This is the point where a transformer's neutral meets the building's cables. It takes 208 A from an aluminium lead inside the unit and passes it to a two-way cable lug. The lug may not exceed 90 °C, although the windings reach 190 °C and the air around it 50 °C.

The part mounts on the front of an insulating bar, 50 mm high and 25 mm thick. Heights are from the bar's centre:

- bar holes: 9 mm, at +12 and -12
- lead: 32 mm wide, front face level with the bar's front, flat from +62 to its end at +83; a permanent joint
- earth bonding ring for an M8 bolt: -40, on the back
- lug: one M12 bolt at -110, tightened to 40 N m; its tang reaches up to -93

A fitter may pull a cable forward with 200 N, at -140. The next terminal's edge is 75 mm from this one's centreline. Yearly need: 1,500.

All the connections lie in one plane, so a straight plate is enough: 50 x 8 mm flat stock, sawn to 220 mm and drilled.

Heat sets the section more than current does. Even beside a 9 mm hole, 208 A over 328 mm² is only 0.63 A/mm². The 68 mm of plate between bar and lug is open to air, except at the bonding ring and its bolt, and sheds heat coming down from the winding. Whether the lug stays under 90 °C must be shown in a heat run.

The cable pull bends the plate most at the lower bar bolt: 200 x 128 / 437 mm³ = 59 MPa. Soft conductor aluminium yields near 30 MPa. Aluminium 6101-T6 holds about 170 and still conducts well.

Two bar bolts, 24 mm apart, stop the plate from turning as the lug is tightened. The top stands 7 mm above the lead and 9 mm wider on each side, which leaves room for fillet welds. That end stays bare, since tin would spoil the weld; the lug end is tinned for its contact.

CAD program (CadQuery, mm):

```python
"""Neutral terminal."""

import cadquery as cq

SKIN = 1.52
CLEAR = {6: 7.5, 8: 9, 10: 11, 12: 13.5}  # hole for each thread
LUG_HOLE = {8: 8.4, 10: 10.5, 12: 13}  # standard lug holes
RAIL_H = 80
FLOOR_Z = RAIL_H + SKIN
PAD_T = 12
LEG = 90
WINDOW_H = 380
CORE_H = WINDOW_H + 2 * LEG
BOARD_T = 6  # the packer under the transformer's core
WINDING_H = 340
LOWER_Z = FLOOR_Z + PAD_T
CORE_Z = LOWER_Z + BOARD_T
MID_Z = CORE_Z + CORE_H / 2
COIL_TOP = MID_Z + WINDING_H / 2
LEAD_Z, NEUTRAL_Z = COIL_TOP + 20, COIL_TOP + 35  # undersides of the leads
BAR_Z = COIL_TOP - 10
RING_Z = BAR_Z - 40
BAR_ROWS = (12, -12)  # two bolts hold each terminal against the torque of its lug's screw
TERMINAL_T, WELD_LAND = 8, 7
LEAD_TURN_UP = 38
# one-hole pads for an M12 lug: the hole's height and its way to the end
X_PAD = dict(width=50, thread=12, z=RING_Z - 40, end=20, lead_z=LEAD_Z)
X0_PAD = dict(width=50, thread=12, z=RING_Z - 70, end=20, lead_z=NEUTRAL_Z)


def terminal_sizes(pad):
    """Lower end, upper end and holes (d, y), from the middle of the terminal bar. X0, the neutral, also takes a bonding ring."""
    bolts = [*BAR_ROWS] + [RING_Z - BAR_Z] * (pad is not X_PAD)
    return (pad["z"] - pad["end"] - BAR_Z, pad["lead_z"] + LEAD_TURN_UP + WELD_LAND - BAR_Z,
            [(CLEAR[8], y) for y in bolts] + [(LUG_HOLE[pad["thread"]], pad["z"] - BAR_Z)])


pad = X0_PAD

low, high, holes = terminal_sizes(pad)
plate = cq.Workplane("XY").moveTo(0, (low + high) / 2).rect(pad["width"], high - low)
for d, y in holes:
    plate = plate.moveTo(0, y).circle(d / 2)

result = plate.extrude(TERMINAL_T)
```
